Background: a stiff plate on the back of the hand carries the tendons of a powered orthosis. This piece lies between plate and skin.

Requirements, measured from the plate's tail edge:
- The plate is 57.5 mm long, 35 mm wide at the tail and 57 mm wide from 44 mm on, curved to the hand. Corner radii are 8 mm, and 2 mm at the front.
- A strap holds the plate down at 46 mm. Gripping rocks it about that line with 0.4 N m, tail toward the skin.
- Skin pressure stays under 20 kPa, and the plate's edge never touches skin.
- The straps leave about 2.2 mm between plate and skin.
- It is fixed to the plate for good, and sweat must wipe off.
- 100 are needed a year.

The rocking moment sets the pressure. If it grows evenly from the strap line to the tail, its centre lies about 31 mm back and the force is 0.4 / 0.031 = 13 N. The peak is then 2 x 13 / (46 x 40) = 14 kPa, which leaves 6 kPa for the straps' own squeeze.

The pad is 2.2 mm thick, so it just fills the gap that the straps leave. It stands out 2 mm all round the plate, which keeps the hard edge off the skin as the tail dips. Its corner radii grow by the same 2 mm.

Both faces follow the back of the hand. A pad cut from flat sheet would have to be forced into that double curve and could wrinkle. It is therefore moulded to shape in closed-cell foam, whose skin keeps sweat out, and glued under the plate.

A thicker pad, squeezed so that it follows the plate as it rocks away, would miss the pressure limit. Squeezed from 3.2 to 2.2 mm, its trapped air alone would push back with about 100 x (3.2 / 2.2 - 1) = 45 kPa, against the 20 allowed. A much softer foam would bottom out under the tail and gather the pressure there. At 2.2 mm the tail presses with the 14 kPa of the rocking, and about 2.2 / 1.14 = 1.9 mm of foam stays under it. In front of the strap the plate lifts by less than 0.1 mm, which the skin follows. Straps that leave only 2.1 mm add about 100 x (2.2 / 2.1 - 1) = 5 kPa, which makes 19, so they must be drawn no tighter than that.

The model, in CadQuery:

```python
"""Saddle pad, in the hand's frame: x toward the fingers, with the plate's tail edge at x = -60; y out of the back of the hand; z toward the thumb."""

import math
import cadquery as cq

SKIN_GAP = 0.1
WRIST_X, WRIST_W = -76, 20
SADDLE_END, SADDLE_W, SADDLE_NECK = -26, 58, 38
PLATE_X = (-60, -16, -2.5)
PLATE_RIM = 3
PLATE_CORNERS = 8
CUSHION_T = 2.2  # just fills the gap under the plate; squeezed closed-cell foam would press too hard on the skin
CUSHION_RIM = 2
ARM_ROWS = [(-222, -116, 78, 28, 42, 42, 2, 0), (-188, -98, 70, 28, 39.5, 40, 2, 0), (-153, -79, 62, 28, 34, 36, 2, 0), (-117, -58, 52, 18, 28, 32, 2.1, 0),
            (-87, -42.5, 45, 0, 23.5, 30, 2.4, 0), (-66, -39.5, 45, 0, 23, 31, 2.4, 0), (-47, -33.5, 44.5, 0, 21, 37, 2.8, 0.1), (-28, -26, 44.5, 0, 15.5, 41.3, 3.2, 0.2),
            (-14, -25, 44.5, 0, 15, 42.2, 3.2, 0.21), (-1, -25, 44.5, 0, 14.5, 41.8, 3.2, 0.21), (9, -27, 44.5, 0, 11, 39, 3, 0.14), (14, -29, 44.5, 0, 4, 32, 2.6, 0.04)]


def even(rows, count):
    """Rows at even steps on curves that pass through the given ones and never overshoot them."""
    steps = [math.dist(a, b) for a, b in zip(rows, rows[1:])]
    rates = [[(v - u) / h for u, v in zip(a, b)] for a, b, h in zip(rows, rows[1:], steps)]
    slopes = [rates[0], *([2 * p * q / (p + q) if p * q > 0 else 0 for p, q in zip(a, b)] for a, b in zip(rates, rates[1:])), rates[-1]]
    out = []
    for i in range(count):
        s, k = i * sum(steps) / (count - 1), 0
        while k < len(steps) - 1 and s > steps[k]:
            s, k = s - steps[k], k + 1
        t, h = s / steps[k], steps[k]
        out.append([(1 + 2 * t) * (1 - t) ** 2 * a + t * (1 - t) ** 2 * h * p + t * t * (3 - 2 * t) * b + t * t * (t - 1) * h * q
                    for a, b, p, q in zip(rows[k], rows[k + 1], slopes[k], slopes[k + 1])])
    return out


def skin_point(row, angle, grow):
    """A point round the arm, by its angle from the thumb side toward the palm."""
    x, y, z, turn, thick, wide, full, arch = row
    s, c = -math.sin(math.radians(angle)), math.cos(math.radians(angle))
    r = (abs(s) ** full + abs(c) ** full) ** (-1 / full)
    across = r * c * (wide + grow)
    out = r * s * (thick + grow + (arch * across if s > 0 else 0))
    turn = math.radians(turn)
    return cq.Vector(x - out * math.sin(turn), y + out * math.cos(turn), z + across)


def arm_body(grow=0):
    """The form that the straps and the plate lie on."""
    outlines = []
    for row in even(ARM_ROWS, 32):
        points = [skin_point(row, 200 + 20 * k, grow) for k in range(18)]
        outline = cq.Edge.makeSpline(points, periodic=True, parameters=list(range(19)))
        outlines.append(cq.Wire.assembleEdges([outline]))
    return cq.Workplane(obj=cq.Solid.makeLoft(outlines))


def saddle_half_width(x):
    front = WRIST_X + WRIST_W / 2
    return (SADDLE_NECK + (SADDLE_W - SADDLE_NECK) * (x - front) / (SADDLE_END - front)) / 2


def plate_block(grow):
    """The plate's outline, grown all round, solid from the plate's underside down into the hand."""
    tail, waist, front = PLATE_X
    half = [(x, saddle_half_width(min(x, waist)) - PLATE_RIM + grow) for x in (tail - grow, waist, front + grow)]
    return (
        cq.Workplane("XZ", origin=(0, 10, ARM_ROWS[-1][2]))  # looks down on the back of the hand
        .polyline([(x, -z) for x, z in half] + half[::-1])
        .close()
        .extrude(40)
        .edges("|Y")
        .edges("<X")
        .fillet(PLATE_CORNERS + grow)
        .intersect(arm_body(SKIN_GAP))
    )


pad = plate_block(CUSHION_RIM).cut(arm_body(SKIN_GAP - CUSHION_T))

result = pad
```
